Desert sun heats a rover's zoom camera and blown grit scours it, so it wants a cover that leaves lens and rear plug free. The camera stands on a flat tray; it is 50 mm wide and 50 mm high, and with its lens it reaches from 50 mm ahead of the tilt axis to 42 mm behind. Four 4-40 screws that already hold the tray, 35 mm either side of the camera's centreline and 12 mm before and behind the axis, can hold the cover too. The head tilts on a small servo, so every gram counts. Only one is called for.

An open-ended tunnel shades top and sides and lets air through. As a hat section it needs just one sheet and four folds, with feet that share the tray's screws.

I choose 1 mm 5052-H32, laser-cut and folded, feet first. Left bright, it reflects much of the sun; at this thickness it weighs about 50 g, which the tilt servo won't notice.

Inside it is 56 mm wide and 54 mm high, so 3 mm of air stays at each side of the camera and 4 mm above it, and the hot sheet doesn't touch the case. It is 100 mm long, centred on the tilt axis: level with the lens's front, so it can't enter the picture, and 8 mm past the camera's back. The feet are 10 mm wide with 3.3 mm holes and rounded corners.

The model, in build123d:

```python
"""Camera hood. x runs along the lens."""

from collections import namedtuple
from math import dist, radians, sin, tan
from build123d import *

Thread = namedtuple("Thread", "name label d pitch core clear head_d head_h key bore")
LIGHT = Thread("Light", "4-40", 2.84, 0.635, 2.25, 3.3, 4.65, 2.84, 2.38, 5.5)
CRADLE_SCREWS = [(x, y) for x in (-35, 35) for y in (-12, 12)]
HOOD_W = 56
HOOD_H = 54
HOOD_L = 100
HOOD_T = 1
HOOD_FOOT = 10
Z = Vector(0, 0, 1)
CUT = Mode.SUBTRACT
SIDES = (1, -1)


def toward(at, axis):
    """The place at a point whose z runs along an axis."""
    return Plane(origin=at, z_dir=axis).location


def rod(d, at, along, length, mode=Mode.ADD):
    with Locations(toward(at, along)):
        Cylinder(d / 2, length, align=(Align.CENTER, Align.CENTER, Align.MIN), mode=mode)


def hole(d, at, along, depth):
    rod(d, at, along, depth, CUT)


def outline(corners):
    """A sketch through corners (x, y) or (x, y, radius)."""
    points, arcs = [Vector(*c[:2]) for c in corners], []
    for k, corner in enumerate(corners):
        p = points[k]
        if len(corner) > 2 and corner[2]:
            a, b = (points[k - 1] - p).normalized(), (points[(k + 1) % len(points)] - p).normalized()
            half = radians(a.get_angle(b)) / 2
            run = corner[2] / tan(half)
            arcs.append((p + a * run, p + (a + b).normalized() * (corner[2] / sin(half) - corner[2]), p + b * run))
        else:
            arcs.append((p,))
    with BuildSketch() as sketch:
        with BuildLine():
            for arc, following in zip(arcs, arcs[1:] + arcs[:1]):
                if len(arc) == 3:
                    ThreePointArc(*arc)
                if (arc[-1] - following[0]).length > 1e-5:
                    Line(arc[-1], following[0])
        make_face()
    return sketch.sketch


def pad(plane, sketch, thickness, mode=Mode.ADD):
    """Extrudes a sketch, or a list of corners, from a plane."""
    extrude(plane * (outline(sketch) if isinstance(sketch, list) else sketch), thickness, dir=plane.z_dir, mode=mode)


def rounded(length, width, radius, at=(0, 0)):
    return [(at[0] + i * length / 2, at[1] + j * width / 2, radius) for i, j in ((-1, -1), (1, -1), (1, 1), (-1, 1))]


def bend(panel, a, b, angle, t, r):
    """Adds a bend to the edge a-b of a sheet panel, which lies to the left of it; a positive angle folds up.

    Returns the plane of the next panel: x runs back from b to a, y away from the bend."""
    start, end = panel.from_local_coords(a), panel.from_local_coords(b)
    along, up = (start - end).normalized(), panel.z_dir
    hinge = Axis(end + up * (t + r if angle > 0 else -r), along if angle > 0 else -along)
    revolve(Face(Wire.make_polygon([start, end, end + up * t, start + up * t])), hinge, abs(angle))
    origin = hinge.position + (end - hinge.position).rotate(Axis((0, 0, 0), hinge.direction), abs(angle))
    return Plane(origin=origin, x_dir=along, z_dir=up.rotate(Axis((0, 0, 0), hinge.direction), abs(angle)))


def flange(panel, a, b, angle, t, r, shape, broken=0):
    """A bend and the panel behind it: a rectangle of that height, or corners. Its free edges may be broken."""
    plane, width = bend(panel, a, b, angle, t, r), dist(a, b)
    with BuildPart(mode=Mode.PRIVATE) as leaf:
        pad(plane, shape if isinstance(shape, list) else [(0, 0), (width, 0), (width, shape), (0, shape)], t)
        if broken:
            chamfer(leaf.edges().filter_by(plane).filter_by(lambda edge: plane.to_local_coords(edge.center()).Y > broken), broken)
    add(leaf.part)
    return plane


def tab(width, height, radius):
    return [(0, 0), (width, 0), (width, height, radius), (0, height, radius)]


def hat(width, height, length, foot, t):
    """A hat section along x that stands on z = 0; width and height are inside sizes."""
    top, a, w = Plane.XY.offset(height), length / 2, width / 2 - t
    pad(top, rounded(length, 2 * w, 0), t)
    for s in SIDES:
        wall = flange(top, (s * a, s * w), (-s * a, s * w), -90, t, t, height - 3 * t)
        flange(wall, (length, height - 3 * t), (0, height - 3 * t), 90, t, t, tab(length, foot, 3))


with BuildPart() as hood:
    hat(HOOD_W, HOOD_H, HOOD_L, HOOD_FOOT, HOOD_T)
    for y, x in CRADLE_SCREWS:
        hole(LIGHT.clear, (x, y, 0), Z, HOOD_T)

result = hood.part
```
